- Holds a small distance sensor that warns a robot of a downward stair.
- Datum: the underside of a steel deck, 170 mm above the floor. Radii run from the robot's middle.
- Two M4 studs hang from the deck at radius 177 mm, 12 mm to each side of the radial line.
- The sensor is 32 mm wide, 12 mm thick and 20 mm long, weighs 15 g and looks along its length. Two M3 holes pass through its thickness, 25.4 mm apart and 5 mm from its rear.
- It looks out through a slot in the robot's skin, at radius 232 to 234 mm and 27 to 42 mm below the deck.
- At the robot's front its beam must also pass over a rubber safety edge, which stands out from the skin to radius 294 mm. The edge's top lies 66 mm below the deck, and its outer corners are rounded to 12 mm.
- The beam must meet the floor beyond radius 450 mm, 200 to 400 mm from the sensor's face.
- The aim must survive the shaking of door sills.
- 200 a year.

The slot and the floor between them set the angle. I tilt the sensor 28 degrees down and hang it under a sloping flange whose fold lies at radius 190 mm. The sensor's face then sits 21 mm below the deck at radius 213. Its beam crosses the skin about 32 mm below the deck, inside the slot, and meets the floor at radius 493 after 317 mm, well within the sensor's range. At the front the beam's middle clears the safety edge's rounded corner by 5.7 mm, so the tilt can't grow much.

One fold makes the part: a 22 mm foot on the studs and a 30 mm flange, 40 mm wide, in 2 mm aluminium. For a 15 g sensor that is plenty stiff. The flange starts 10 mm before the sensor, which keeps the sensor's body clear of the bend.

Laser cutting places all four holes in the flat, so only the bend angle decides the aim. An adjustable joint could work loose over the sills, so there is none.

The part in CadQuery (millimetres):

```python
"""Cliff bracket. Its foot lies under z = 0, the deck's underside, and its flange slopes down toward +x, outward from the fold at x = 0, which is radius 190."""

import math
import cadquery as cq

CLIFF_TILT = 28
CLIFF, CLIFF_SCREWS, CLIFF_SCREWS_AT = (32, 12, 20), 25.4, 5
CLIFF_BRACKET_W = 40
CLIFF_FOOT = 22
CLIFF_OUT = 10
CLIFF_STUDS = [(-13, -12), (-13, 12)]
SHEET_T, SHEET_R = 2, 2  # thickness and inner bend radius
CLEAR = {3: 3.4, 4: 4.5, 5: 5.5, 6: 6.6, 8: 9, 10: 10.5}
SIDES = (-1, 1)

tilt = math.radians(CLIFF_TILT)
c, s = math.cos(tilt), math.sin(tilt)
length = CLIFF_OUT + CLIFF[2]
tip = (length * c, -length * s)
inner = (-SHEET_T * math.tan(tilt / 2), -SHEET_T)  # the fold's inner corner

# The flange's upper face, with x down the slope
CLIFF_SEAT = cq.Plane(origin=(0, 0, 0), xDir=(c, 0, -s), normal=(s, 0, c))
CLIFF_SEAT_SCREWS = [(CLIFF_OUT + CLIFF_SCREWS_AT, side * CLIFF_SCREWS / 2) for side in SIDES]

bracket = (
    cq.Workplane("XZ")
    .polyline([
        tip,
        (0, 0),
        (-CLIFF_FOOT, 0),
        (-CLIFF_FOOT, -SHEET_T),
        inner,
        (tip[0] - SHEET_T * s, tip[1] - SHEET_T * c),
    ])
    .close()
    .extrude(CLIFF_BRACKET_W / 2, both=True)
)

# The bend
bracket = bracket.edges(cq.selectors.NearestToPointSelector((0, 0, 0))).fillet(SHEET_R + SHEET_T)
bracket = bracket.edges(cq.selectors.NearestToPointSelector((inner[0], 0, inner[1]))).fillet(SHEET_R)

# Stud holes in the foot, sensor screw holes in the flange
bracket = bracket.copyWorkplane(cq.Workplane("XY")).pushPoints(CLIFF_STUDS).hole(CLEAR[4])
bracket = bracket.copyWorkplane(cq.Workplane(CLIFF_SEAT)).pushPoints(CLIFF_SEAT_SCREWS).hole(CLEAR[3])

result = bracket
```
